Close the top of a folding propeller's fork, please. The lower hub exists. Datum is the rotor's axis and the top of the hub's middle block, which is 54.6 × 22 mm and has two M4 threads at 23 mm left and right.

The blades turn on bushes at 40 mm left and right, whose tops are level with the block. Each bush is 11.4 mm long and is clamped through your part by a low-head bolt: 10 mm head, 6 mm shoulder 12 mm long, then 9 mm of M5 thread that ends in the hub under the bush. Keep at least 6 mm of that thread engaged. A washer, 24 mm across, lies on each blade and rubs on your underside.

Your part steadies the tops of the bushes. Reckon with half of each blade's 1.8 kN. The fork turns at up to 4,200 rpm outdoors. 12,000 a year.

The bolts set the thickness at the ends. Of their 21 mm below the head, 11.4 mm pass the bush. With 3 mm of cap, 6.6 mm of thread are left for the hub, and much more cap would fall below the 6 mm asked for.

Beside a bolt hole of 6.1 mm the section is 17.9 × 3 = 54 mm². Half of a blade's pull, 900 N, gives 17 MPa there. 7075 takes that easily and stays flat under the bolt heads.

Thin ends alone would let the cap flex as the blades lift. So an oval in the middle, 64 × 32 mm, is 7 mm thick. It carries the two M4 screws and stops 3 mm short of the bolt heads. The ends are 24 mm wide and round, and cover the washers exactly.

Oval, outline and holes are milled from above in one set-up, which keeps them true to each other; then the underside is faced.

The model, in FreeCAD:

```python
"""Hub cap."""

import math

import FreeCAD as App
import Part
from FreeCAD import Vector

CLEAR = {3: 3.4, 4: 4.5, 5: 5.5}
BLADE_PIVOT_X = 40
BLADE_BOLT_HOLE = 6.1
PROP_HUB_W = 24
CAP_T, CAP_H, CAP_OVAL, CAP_SCREW_X = 3, 7, (32, 16), 23
FILLET_R = 10

a, b = CAP_OVAL
half_w = PROP_HUB_W / 2


def fillet_centre(t):
    """Centre of a fillet that touches the oval at parameter t, and its lean from +y."""
    lean = math.atan2(b * math.cos(t), a * math.sin(t))
    x = a * math.cos(t) + FILLET_R * math.sin(lean)
    y = b * math.sin(t) + FILLET_R * math.cos(lean)
    return x, y, lean


# Slide the fillet along the oval until it also touches the straight side
low, high = 0.0, math.pi / 2
for _ in range(60):
    t = (low + high) / 2
    if fillet_centre(t)[1] < half_w + FILLET_R:
        low = t
    else:
        high = t
cx, cy, lean = fillet_centre(t)


def slot_end(sx):
    """Round end of the slot."""
    return Part.Arc(
        Vector(sx * BLADE_PIVOT_X, -half_w, 0),
        Vector(sx * (BLADE_PIVOT_X + half_w), 0, 0),
        Vector(sx * BLADE_PIVOT_X, half_w, 0),
    ).toShape()


def side(sx, sy):
    """Straight side and fillet, from the slot end to the oval."""
    start, middle, end = [
        Vector(sx * (cx - FILLET_R * math.sin(angle)),
               sy * (cy - FILLET_R * math.cos(angle)), 0)
        for angle in (0, lean / 2, lean)
    ]
    return [
        Part.LineSegment(Vector(sx * BLADE_PIVOT_X, sy * half_w, 0), start).toShape(),
        Part.Arc(start, middle, end).toShape(),
    ]


# Outline: slot and oval, with the inner corners rounded
oval = Part.Ellipse(Vector(0, 0, 0), a, b)
oval_top = Part.ArcOfEllipse(oval, t, math.pi - t).toShape()
oval_bottom = Part.ArcOfEllipse(oval, math.pi + t, 2 * math.pi - t).toShape()
outline = Part.Wire(
    [slot_end(1)] + side(1, 1)
    + [oval_top] + side(-1, 1)[::-1]
    + [slot_end(-1)] + side(-1, -1)
    + [oval_bottom] + side(1, -1)[::-1]
)
plate = Part.Face(outline).extrude(Vector(0, 0, CAP_T))

raised_oval = Part.Wire([Part.Ellipse(Vector(0, 0, CAP_T), a, b).toShape()])
boss = Part.Face(raised_oval).extrude(Vector(0, 0, CAP_H - CAP_T))
cap = plate.fuse(boss)

for x, diameter in ((CAP_SCREW_X, CLEAR[4]), (BLADE_PIVOT_X, BLADE_BOLT_HOLE)):
    for sx in (-1, 1):
        cap = cap.cut(Part.makeCylinder(diameter / 2, CAP_H + 2, Vector(sx * x, 0, -1)))

result = cap
Part.show(result)
```
